A pressure switch stands upright beside an aluminium profile, screwed into a round pipe socket of 17 mm diameter and 22 mm length; this part holds the socket. The profile's face is 60 mm wide, with two vertical slots 15 mm to either side of its middle that take M4 nuts. The socket's axis is vertical, over the middle and 22 mm out from the face. Switch, plug and fittings weigh about 0.4 kg, and someone will lean a spanner on them. The socket must be free to turn and slide for alignment, then be locked from the front, since the switch covers the top.

The weight is small, 4 N at 22 mm, so the spanner's twist decides and calls for a grip all round. I use a split block of 6061, 57 x 41 mm and 12 mm thick, with a 17.02 mm bore and a 3 mm slit to one side. One M3 screw, 23.5 mm from the middle, closes the slit from the front.

That screw does not hold against a spanner. A stainless M3 pulls about 1.5 kN. The block bends about 18.5 mm beyond the socket's axis, 42 mm from the screw, so the socket is pressed with 1.5 x 42 / 18.5 = 3.4 kN. At a friction of 0.15 it slips at 0.15 x 3.4 kN x 17 mm = 9 N m at best, and 100 N on a 200 mm spanner is 20 N m. The switch and the fitting at the socket's lower end must therefore be tightened against each other with two spanners, which keeps the twist out of the clamp; a lone spanner will turn the socket.

The two M4 fixing screws also go in from the front, but their heads sit deep, only 8 mm from the profile. That is behind the slit, so they hold the rear half and leave the front jaw free to close. Their counterbores still leave 2.5 mm of wall to the bore. The 12 mm thickness leaves the socket's ends free for its fittings. The block is bored while whole, so that the hole is round, and the slit is sawn last. A bore of the socket's own 17 mm would leave no play to turn and slide in, so it is drawn at 17.02 mm and finished 0.02 mm over the measured socket. It can be hardly more, since the stiff block closes only a few hundredths, roughly 0.04 mm at the screw's full pull. Even this play thus takes 0.02 / 0.04, or about half, of the pull, and the socket slips at roughly 4.5 N m instead of 9.

The model, in CadQuery:

```python
"""Sensor clamp. y = 0 lies on the profile's face."""

import cadquery as cq

PITCH = {3: 0.5}
TAP_DRILL = {3: 2.5}
CLEARANCE = {3: 3.4, 4: 4.5}
COUNTERBORE = {3: 6.5, 4: 8}
LEAD_IN = 0.3
PROFILE = 30
HALF = PROFILE / 2
CLAMP_L = 57
CLAMP_W = 41
CLAMP_T = 12
CLAMP_BORE_Y = 22
CLAMP_SLIT = 3
CLAMP_SCREW_X = -23.5
CLAMP_SEAT = 8
CLAMP_SINK = 9
SOCKET_D = 17
SOCKET_PLAY = 0.02  # over the measured socket, so that it turns and slides until it is clamped


def tap(body, plane, d, depth):
    """A blind thread, with two pitches of tap drill below it."""
    body = body.copyWorkplane(plane).hole(d, depth)
    return body.copyWorkplane(plane).hole(TAP_DRILL[d], depth + 2 * PITCH[d])


def counterbore(body, plane, points, screw, depth, sink):
    return (
        body.copyWorkplane(plane)
        .pushPoints(points)
        .cboreHole(CLEARANCE[screw], COUNTERBORE[screw], sink, depth)
    )


def seat(body, plane, d, depth):
    """A fitting bore with its lead-in."""
    return body.copyWorkplane(plane).cskHole(d, d + 2 * LEAD_IN, 90, depth)


p = (
    cq.Workplane("XY")
    .box(CLAMP_L, CLAMP_W, CLAMP_T, centered=(True, False, True))
    .edges("|Z")
    .fillet(1)
)
p = seat(p, cq.Workplane("XY", origin=(0, CLAMP_BORE_Y, CLAMP_T / 2)), SOCKET_D + SOCKET_PLAY, CLAMP_T)

slit = (
    cq.Workplane("XY")
    .box(CLAMP_L / 2, CLAMP_SLIT, CLAMP_T)
    .translate((-CLAMP_L / 4, CLAMP_BORE_Y, 0))
)
p = p.cut(slit)

# On ZX the local axes are z and x, and the holes run towards -y.
top = cq.Workplane("ZX", origin=(0, CLAMP_W, 0))
p = counterbore(p, top, [(0, s * HALF) for s in (-1, 1)], 4, CLAMP_W, CLAMP_W - CLAMP_SEAT)
p = counterbore(p, top, [(0, CLAMP_SCREW_X)], 3, CLAMP_W - CLAMP_BORE_Y, CLAMP_SINK)
p = tap(p, cq.Workplane("ZX", origin=(CLAMP_SCREW_X, CLAMP_BORE_Y, 0)), 3, 11.5)

result = p
```
